The floor closes an oil vessel and carries up to 250 kg of gearing. Heights count from its underside, angles from +x.

- Vessel tube: 446 mm bore, 10 mm wall, stands at 5 mm; glued with epoxy, which also seals its 24 rivets of 8 mm at 29 mm height, from 9.5°.
- Central shaft: 6006 bearings (55 x 13) from 0 and 28 mm, two 55 x 8 seals ending at 58 mm.
- Bushes: 26 mm, 17 mm deep from below, at x = -176; 38 mm, flange at 28 mm, at x = -308.
- Gears under the floor, teeth from -19 to -4 mm: 184 mm across at x = 0 and x = -176, 96 mm at x = -308.
- Gearing: three posts, from -125 to -62 mm, with outer faces at 165 mm radius, at 0° and ±117°; each has two M12 bolts, 38 mm apart, at -100 mm.
- Two guide posts: 16 mm ends 20 mm long, shoulders at 30 mm, radius 165 mm, at 100° and 280°.
- M12 drain at (110, 90).

Oil at 105 °C and 0.6 bar; 4.4 bar once, in a fault. 300 a year.

Plate, rim, legs and bearing seats in one tight piece call for a casting. At 300 a year that means sand, in A356-T6, moulded legs up without a core.

The plate is 12 mm thick. At 0.6 bar it sees 22 MPa at most; at 4.4 bar between 100 and 165 MPa, depending on how firmly the rim holds it. As cast, A356 yields at about 85 MPa, so the floor must be heat-treated to T6, which yields from 165 MPa. That leaves nothing in hand at the upper end, so a pressure test must confirm it. The rim is 50 mm high and 14.7 mm thick, turned to fit the tube, with a lip under the tube's end.

An 80 mm boss in the middle takes bearings and seals in one line. The seat at x = -176 stays closed on top and needs no seal. An arm, hollow underneath, reaches out to the bush at x = -308. Three ribbed legs go down outside the posts; counterbores leave 17 mm under each bolt head. The guide posts' holes are blind, with 9 mm left below, so they cannot leak.

CAD program (build123d, mm):

```python
"""Floor."""

import math
from functools import cache
from build123d import *

HOUSING_FIT = 0.02
DRAFT, STOCK, BLEND = 1.5, 3, 3  # sand castings: degrees, what is left on faces to be machined, and the radius in inside corners
CAST_EDGE = 1
M12_HOLE = 13.5
M12_SEAT = 20
RIVET_HOLE = 8.1
BUSH_D = 38
BEARING_D, BEARING_W, BEARING_SHOULDER_D = 55, 13, 48  # 6006
HOUSING_Z = 765
HOUSING_H = 140
HOUSING_TOP = HOUSING_Z + HOUSING_H
LEG_ANGLES, LEG_R, LEG_W, LEG_T, LEG_BOLT_Z, LEG_BOLT_SIDE, LEG_SEAT = (0, 117, -117), 165, 68, 30, 930, 19, 17
POST_H = 63
DRIVER_X = -176
FLOOR_Z, FLOOR_T, FLOOR_LIP, FLOOR_RIM_H, FLOOR_BOSS_H, PIVOT_BOSS_H = 1030, 12, 5, 50, 58, 24
CYLINDER_D = 466
CYLINDER_BORE = 446
SPIGOT_BORE = 416.4
RIVET_LEVELS, RIVET_ANGLES = (1059, 1959), [9.5 + 15 * k for k in range(24)]
SHAFT_X = -308
ARM_R, ARM_L, ARM_FLARE, ARM_T, ARM_SKIRT, ARM_BOSS_D, ARM_BOSS_H = 74, 142, 15, 7, 22, 68, 28
CRANK_BEARINGS = (0, 28)
DRAIN_AT = (110, 90)
DRAIN_SEAT_D = 30
DRAIN_PAD_H = 2
GUIDE_POST_R = 165
POST_END_D = 16
GUIDE_POST_Z = 1060
SECTORS = (-60, 60, 180)
MAIN_ANGLE = 40
BOND_ANGLE = SECTORS[1] + MAIN_ANGLE
ADD, CUT = Mode.ADD, Mode.SUBTRACT
STANDING, HANGING = (Align.CENTER, Align.CENTER, Align.MIN), (Align.CENTER, Align.CENTER, Align.MAX)
CENTRE = [(0, 0)]
BOTH = (1, -1)


def polar(r, angle):
    return r * math.cos(math.radians(angle)), r * math.sin(math.radians(angle))


def circle_of(r, count, start=0):
    return [polar(r, start + 360 * k / count) for k in range(count)]


def up(z):
    return Pos(0, 0, z)


def spin(angle):
    return Rot(0, 0, angle)


def radial(r, angle=0, z=0, side=0):
    """A place whose own z points outward and whose own x points down."""
    return spin(angle) * Pos(r, side, z) * Rot(0, 90, 0)


def lean(height):
    """How far a drafted wall falls back over its height."""
    return height * math.tan(math.radians(DRAFT))


def spots(points, z=0):
    return [Pos(x, y, z) for x, y in points]


def each(outer, inner):
    return [a * b for a in outer for b in inner]


def leg_bolts(r, z):
    return [radial(r, a, z, way * LEG_BOLT_SIDE) for a in LEG_ANGLES for way in BOTH]


GUIDE_POSTS = circle_of(GUIDE_POST_R, 2, BOND_ANGLE)


def outline(points, plane=Plane.XY):
    """A closed sketch; a third number rounds that corner."""
    with BuildSketch(plane) as sketch:
        Polygon(*[p[:2] for p in points], align=None)
        for x, y, radius in (p for p in points if len(p) == 3):
            fillet(sketch.vertices().sort_by_distance((x, y, 0))[0], radius)
    return sketch.sketch


def oblong(x0, x1, width, radius=0):
    corners = [(x0, -width / 2), (x1, -width / 2), (x1, width / 2), (x0, width / 2)]
    return outline([(*c, radius) if radius else c for c in corners])


def pattern(feature, places, mode):
    with Locations(*places):
        add(feature.part, mode=mode)


def prism(points, z0, z1, at=(Pos(),), plane=Plane.XY, mode=ADD):
    with BuildPart() as feature:
        extrude(outline(points, plane.offset(z0)), z1 - z0, dir=plane.z_dir)
    pattern(feature, at, mode)


def web(points, thickness, at=(Pos(),), mode=ADD):
    """An upright outline (x, z), as thick to either side."""
    prism(points, -thickness / 2, thickness / 2, at, Plane.XZ, mode)


def turned(points, at=Pos(), arc=(0, 360), mode=ADD):
    """An outline (r, z) revolved."""
    revolve(at * spin(arc[0]) * outline(points, Plane.XZ), Axis.Z.located(at), arc[1] - arc[0], mode=mode)


def boss(d, z0, z1, at=CENTRE, mode=ADD):
    with Locations(*spots(at, z0)):
        Cylinder(d / 2, z1 - z0, align=STANDING, mode=mode)


def bore(d, z0, z1, at=CENTRE):
    boss(d, z0, z1, at, CUT)


def drill(d, depth, places):
    """Holes from each place inward."""
    with Locations(*places):
        Cylinder(d / 2, depth, align=HANGING, mode=CUT)


def block(x0, x1, width, z0, z1, at=(Pos(),), radius=0, mode=ADD):
    with BuildPart() as feature:
        extrude(up(z0) * oblong(x0, x1, width, radius), z1 - z0, dir=(0, 0, 1))
    pattern(feature, at, mode)


def drafted(sketch, z0, z1, radius=0, mode=ADD, angle=DRAFT):
    """A cast form: the sketch at z0, narrowing toward z1, where its edges are rounded."""
    with BuildPart() as form:
        extrude(up(z0) * sketch, z1 - z0, dir=(0, 0, 1))
        draft([f for f in form.faces() if abs(f.normal_at().Z) < 0.5], Plane((0, 0, z0), z_dir=(0, 0, z1 - z0)), angle)
        if radius:
            fillet(form.edges().group_by(Axis.Z)[-1 if z1 > z0 else 0], radius)
    add(form.part, mode=mode)


def cast_boss(d, z0, z1, at=CENTRE, radius=2, mode=ADD):
    """Drafted, d across at its free end z1."""
    for place in spots(at):
        turned([(0, z0), (d / 2 + lean(abs(z1 - z0)), z0), (d / 2, z1, radius) if radius else (d / 2, z1), (0, z1)], place, mode=mode)


def faced_boss(d, z0, z1, at=CENTRE):
    """Cast with stock beyond z1, and with a bevel of which a chamfer stays when it is faced."""
    way = math.copysign(1, z1 - z0)
    for place in spots(at):
        turned([(0, z0), (d / 2 + lean(abs(z1 - z0)), z0), (d / 2, z1 - way * CAST_EDGE), (d / 2 - CAST_EDGE - STOCK, z1 + way * STOCK), (0, z1 + way * STOCK)], place)


def parted(sketch, z0, parting, z1, below=0, above=0, mode=ADD):
    """A cast form that narrows both ways from its parting."""
    drafted(sketch, parting, z0, below, mode)
    drafted(sketch, parting, z1, above, mode)


def rib(points, thickness, at=(Pos(),), radius=0):
    """A cast web (x, z) that thins, from the height of its first point, to that thickness at its far edge. A radius rounds its back."""
    root = points[0][1]
    tip = max((p[1] for p in points), key=lambda z: abs(z - root))
    half, foot = thickness / 2, thickness / 2 + lean(abs(tip - root))
    with BuildPart() as feature:
        prism([(-foot, root), (foot, root), (half, tip), (-half, tip)], -400, 400, plane=Plane.YZ)
        web(points, 2 * foot + 2, mode=Mode.INTERSECT)
        if radius:
            fillet(feature.faces().sort_by(Axis.X)[-1].edges().sort_by(SortBy.LENGTH)[-2:], radius)
    pattern(feature, at, ADD)


def sharp_edges(part, z0, z1, way):
    """The inside (-1) or outside (1) corners between two heights."""
    sides = {}
    for face in part.faces():
        for edge in face.edges():
            sides.setdefault(edge, []).append((face, edge))

    def is_sharp(edge, first, second):
        middle = edge @ 0.5
        return z0 - 0.01 < middle.Z < z1 + 0.01 and way * first[0].normal_at(middle).cross(second[0].normal_at(middle)).dot(first[1] % 0.5) > 0.3

    return [edge for edge, pair in sides.items() if len(pair) == 2 and is_sharp(edge, *pair)]


def blend(part, z0, z1=None, radius=BLEND):
    """Rounds the sharp inside corners at one height, or between two."""
    fillet(sharp_edges(part, z0, z0 if z1 is None else z1, -1), radius)


def blend_roots(part, z, radius=BLEND):
    """Rounds the root of all that stands free on the flat faces at that height."""
    flats = part.faces().filter_by(Axis.Z).filter_by_position(Axis.Z, z - 0.01, z + 0.01)
    fillet([edge for face in flats for edge in face.inner_wires().edges()], radius)


def cast_opening(sketch, z0, parting, z1):
    """An opening that is narrowest at the parting."""
    for z in (z0, z1):
        drafted(sketch, parting, z, mode=CUT, angle=-DRAFT)


def round_of(d, at=(0, 0)):
    with BuildSketch() as sketch:
        with Locations(at):
            Circle(d / 2)
    return sketch.sketch


LEGS = [spin(a) for a in LEG_ANGLES]


def rivet_places(z):
    return [radial(CYLINDER_D / 2, a, z) for a in RIVET_ANGLES]


def gear_arm(inset):
    r = ARM_R - inset
    x, y = polar(r, 90 + ARM_FLARE)
    dx, dy = polar(ARM_L + 3 * inset, ARM_FLARE)
    with BuildSketch(Plane((SHAFT_X, 0, 0))) as plan:
        with BuildLine():
            ThreePointArc((x, y), (-r, 0), (x, -y))
            Polyline((x, -y), (x + dx, -y - dy), (x + dx, y + dy), (x, y))
        make_face()
    return plan.sketch


SPIGOT_R, LEG_FOOT, GUIDE_POST_SEAT = CYLINDER_BORE / 2 - 0.1, HOUSING_TOP + 2 - FLOOR_Z, GUIDE_POST_Z - FLOOR_Z
FLOOR_RIM_CUTS = (
    [(SPIGOT_R, FLOOR_LIP), (CYLINDER_D / 2 + 1, FLOOR_LIP), (CYLINDER_D / 2 + 1, FLOOR_RIM_H + 1), (SPIGOT_R - 2, FLOOR_RIM_H + 1), (SPIGOT_R, FLOOR_RIM_H - 4)],
    [(SPIGOT_BORE / 2 - 6, FLOOR_T + 2), (SPIGOT_BORE / 2, FLOOR_T + 7), (SPIGOT_BORE / 2, FLOOR_RIM_H + 1), (SPIGOT_BORE / 2 - 6, FLOOR_RIM_H + 1)],
)
FLOOR_PARTING = CAST_EDGE  # at the top of the chamfer on its lip
FLOOR_PADS = ((80, FLOOR_BOSS_H, CENTRE), (ARM_BOSS_D, ARM_BOSS_H, [(SHAFT_X, 0)]), (36, GUIDE_POST_SEAT, GUIDE_POSTS))  # diameter, height, places


@cache
def floor_casting():
    inner, outer, out = SPIGOT_BORE / 2 - STOCK, SPIGOT_R + STOCK, LEG_R + LEG_T
    root, back = lean(-LEG_FOOT), LEG_R + LEG_SEAT / 2
    with BuildPart() as arm:
        parted(gear_arm(0), -ARM_SKIRT, FLOOR_PARTING, FLOOR_LIP, 3, 3.5)
        drafted(gear_arm(ARM_T), -ARM_SKIRT, FLOOR_LIP - ARM_T, 2, CUT)
    with BuildPart() as casting:
        turned([(0, 0), (CYLINDER_D / 2 - FLOOR_PARTING, 0), (CYLINDER_D / 2, FLOOR_PARTING), (CYLINDER_D / 2 - 0.2, FLOOR_LIP + 2), (outer + 1, FLOOR_LIP + 2, 3), (outer, FLOOR_RIM_H, 2), (inner, FLOOR_RIM_H, 2), (inner - 1, FLOOR_T, 2), (0, FLOOR_T)])
        for leg in LEGS:
            drafted(leg * oblong(LEG_R - 2 - root, LEG_R + LEG_SEAT + 1 + root, LEG_W + 2 * root, 6), 0, LEG_FOOT, 2)
        blend_roots(casting, 0, 2 * BLEND)
        rib([(back, 0), (229, 0), (out, LEG_FOOT + 6), (back, LEG_FOOT + 6)], 8, LEGS, 1.5)
        rib([(back, 0), (out + 4, 0), (out, LEG_FOOT + 6), (back, LEG_FOOT + 6)], 4, each(LEGS, [Pos(0, way * (LEG_W / 2 - 2.5)) for way in BOTH]), 1.5)
        blend(casting, LEG_FOOT, 0)
        add(arm.part)
        # bosses for the bearings, both bushes, the guide posts and the drain
        for d, height, at in FLOOR_PADS:
            faced_boss(d, FLOOR_LIP, height, at)
        cast_boss(40, FLOOR_LIP, PIVOT_BOSS_H, [(DRIVER_X, 0)], 5)
        blend(casting, FLOOR_T)
        blend_roots(casting, FLOOR_LIP)
        cast_boss(36, 0, -STOCK, [(DRIVER_X, 0)])
        faced_boss(26, 0, -DRAIN_PAD_H, [DRAIN_AT])
        for d, at in ((40, (0, 0)), (30, (SHAFT_X, 0))):
            cast_opening(round_of(d, at), -ARM_SKIRT, FLOOR_PARTING, FLOOR_BOSS_H + STOCK)
    return casting.part


@cache
def make_floor():
    bolts = leg_bolts(LEG_R + LEG_T + 2, LEG_BOLT_Z - FLOOR_Z)
    with BuildPart() as floor:
        add(floor_casting())
        for cut in FLOOR_RIM_CUTS:
            turned(cut, mode=CUT)
        for d, height, at in FLOOR_PADS:
            bore(d + 4, height, height + STOCK, at)
        bore(BUSH_D, -ARM_SKIRT, ARM_BOSS_H, [(SHAFT_X, 0)])
        block(LEG_R - 20, LEG_R, LEG_W + 20, LEG_FOOT, LEG_FOOT + POST_H, LEGS, mode=CUT)
        drill(M12_HOLE, LEG_T + 2, bolts)
        drill(M12_SEAT, LEG_T + 2 - LEG_SEAT, bolts)
        bore(BEARING_SHOULDER_D, 0, FLOOR_BOSS_H)
        bore(BEARING_D - HOUSING_FIT, 0, BEARING_W)
        bore(BEARING_D - HOUSING_FIT, CRANK_BEARINGS[1], FLOOR_BOSS_H)
        bore(38, -STOCK, 0, [(DRIVER_X, 0)])
        bore(26, 0, 20, [(DRIVER_X, 0)])
        bore(POST_END_D, 9, GUIDE_POST_SEAT, GUIDE_POSTS)
        bore(DRAIN_SEAT_D, -DRAIN_PAD_H - STOCK, -DRAIN_PAD_H, [DRAIN_AT])
        bore(12, -DRAIN_PAD_H, FLOOR_T, [DRAIN_AT])
        drill(RIVET_HOLE, 27, rivet_places(RIVET_LEVELS[0] - FLOOR_Z))
    return floor.part


result = make_floor()
```
